- Holds the fixed end of the hydraulic cylinder that moves a reach truck's mast. One part stands on each side of the cylinder's eye.
- Datum: the cylinder's pin axis, 63 mm above the floor. The pin is 25 mm in diameter; the eye is 74 mm wide and needs 1 mm of play a side.
- Above is a 25 mm steel chassis shelf, its underside 195 mm over the pin. A 28 mm cable hole runs through it, centred 75 mm outboard of the cylinder's centreline and 6 mm ahead of the pin.
- Load: the cylinder can push with 47 kN along the truck, shared by both parts, and pull with 13 kN.
- A castor's mounting plate begins 63 mm outboard of the cylinder's centreline. Its wheel sweeps a circle of radius 85 mm, centred 131 mm outboard and 98 mm ahead of the pin.
- Keep 30 mm off the floor. Indoors, dry.
- 600 a year.

The pin hangs 195 mm below the only structure that can hold it, so this part is a short cantilever. Each one takes 23.5 kN, which makes 4.6 kNm at the shelf.

I cut it from 20 mm S355 plate and weld its top edge to the shelf. There it is 76 mm long in the direction of the push: 4.6 kNm over 20 x 76² / 6 gives about 240 MPa, against a yield stress of 345 MPa at this thickness.

The weld must carry this too. To match the plate, fillets would need a 10 mm throat on each side, but the outer part's face stands only 3 mm from the shelf's cable hole. So a square top edge won't do: it is bevelled at 45°, 9 mm deep from both faces, which leaves a 2 mm root, then welded right through and kept flush on the outer face. The outer part is welded first, while both its sides are open.

Toward the pin the moment falls, so the front edge slopes back a little. The foot's corners are rounded to 20 mm. Metal reaches 28 mm behind and below the pin's centre, leaving 15.5 mm round the hole and 35 mm above the floor. The outer face stays 5 mm inside the castor's mounting plate.

The profile is laser-cut, the bevels are milled, and the 25 mm hole is drilled afterwards for a true bore.

The model, in CadQuery:

```python
"""Ram anchor. x runs forward along the truck, y up from the floor, z through the plate; the pin's axis is at x = -228, y = 63."""

import cadquery as cq

SHELF_Z = 258
RAM_Z = 63
RAM_REAR = -228
PLATE = 20
BEVEL = 9  # of the top edge, from each face, for a weld right through

anchor = (
    cq.Workplane("XY")
    .polyline([
        (RAM_REAR - 28, RAM_Z - 28),
        (RAM_REAR + 40, RAM_Z - 28),
        (RAM_REAR + 48, SHELF_Z),
        (RAM_REAR - 28, SHELF_Z),
    ])
    .close()
    .extrude(PLATE)
    .edges("|Z and <Y")
    .fillet(20)
    .moveTo(RAM_REAR, RAM_Z)
    .circle(25 / 2)
    .cutThruAll()
    .edges("|X and >Y")
    .chamfer(BEVEL)
)

result = anchor
```
